This piece is the lower end of a 2 inch butterfly valve, where a sleeve coupling connects it to the pipe. Measure everything from its free end.

The sleeve needs a round outside of 60.3 ± 0.2 mm, straight for at least 12 mm. At 33.5 mm the piece meets the valve body's stub, 50.8 mm outside with a 1.65 mm wall, and the joint must leave no step or crevice in the passage.

Four M8 bolt heads, 13 mm across flats, surround it on an 85 mm circle. Their lower faces are 29.6 mm from the free end, and a spanner must reach them.

It carries water, air or powder at 10 bar and up to 95 °C, with hot washing outside. The pipe is anchored, so there is no end thrust. Quantity: 200 a year.

The passage and the stub settle most of this piece. A butt weld of equal sections leaves no crevice, so the neck is 50.8 mm outside with a 47.5 mm bore running straight through. I use 304 stainless steel, which resists the washing and welds well, turned from hollow bar so that little is bored away.

The neck's hoop stress at 10 bar is only 1 MPa × 50.8 / (2 × 1.65) = 15 MPa.

The 60.3 mm end is 15 mm long. Chamfers of 0.5 mm at both ends leave 14 mm straight and lead the sleeve on. Behind it a 5 mm cone drops from 56.6 mm to the neck, which begins 20 mm from the free end. The bolt heads therefore stand beside the slim neck, with 17.1 mm from bolt axis to neck and 9.6 mm of length below them for the spanner.

The model, in FreeCAD:

```python
"""Coupler. Free end at z = 0, weld end above."""

import FreeCAD as App
import Part
from FreeCAD import Vector

TUBE_D, TUBE_WALL = 50.8, 1.65
BORE = TUBE_D - 2 * TUBE_WALL
HALF_T = 25.5
STUB_L = 3
COUPLER_Z, COUPLER_D, COUPLER_L, COUPLER_EDGE = 62, 60.3, 15, 0.5     # COUPLER_Z: free end to the joint between the valve body's two halves
CONE_D, CONE_L = 56.6, 5
WELD_END_Z = COUPLER_Z - HALF_T - STUB_L      # its neck, of the tube's section, reaches the lower stub

profile = [
    (BORE / 2 + COUPLER_EDGE, 0),
    (COUPLER_D / 2 - COUPLER_EDGE, 0),
    (COUPLER_D / 2, COUPLER_EDGE),
    (COUPLER_D / 2, COUPLER_L - COUPLER_EDGE),
    (COUPLER_D / 2 - COUPLER_EDGE, COUPLER_L),
    (CONE_D / 2, COUPLER_L),
    (TUBE_D / 2, COUPLER_L + CONE_L),
    (TUBE_D / 2, WELD_END_Z),
    (BORE / 2, WELD_END_Z),
    (BORE / 2, COUPLER_EDGE),
]
points = [Vector(r, 0, z) for r, z in profile]
face = Part.Face(Part.makePolygon(points + points[:1]))
coupler = face.revolve(Vector(0, 0, 0), Vector(0, 0, 1), 360)

result = coupler
Part.show(result)
```
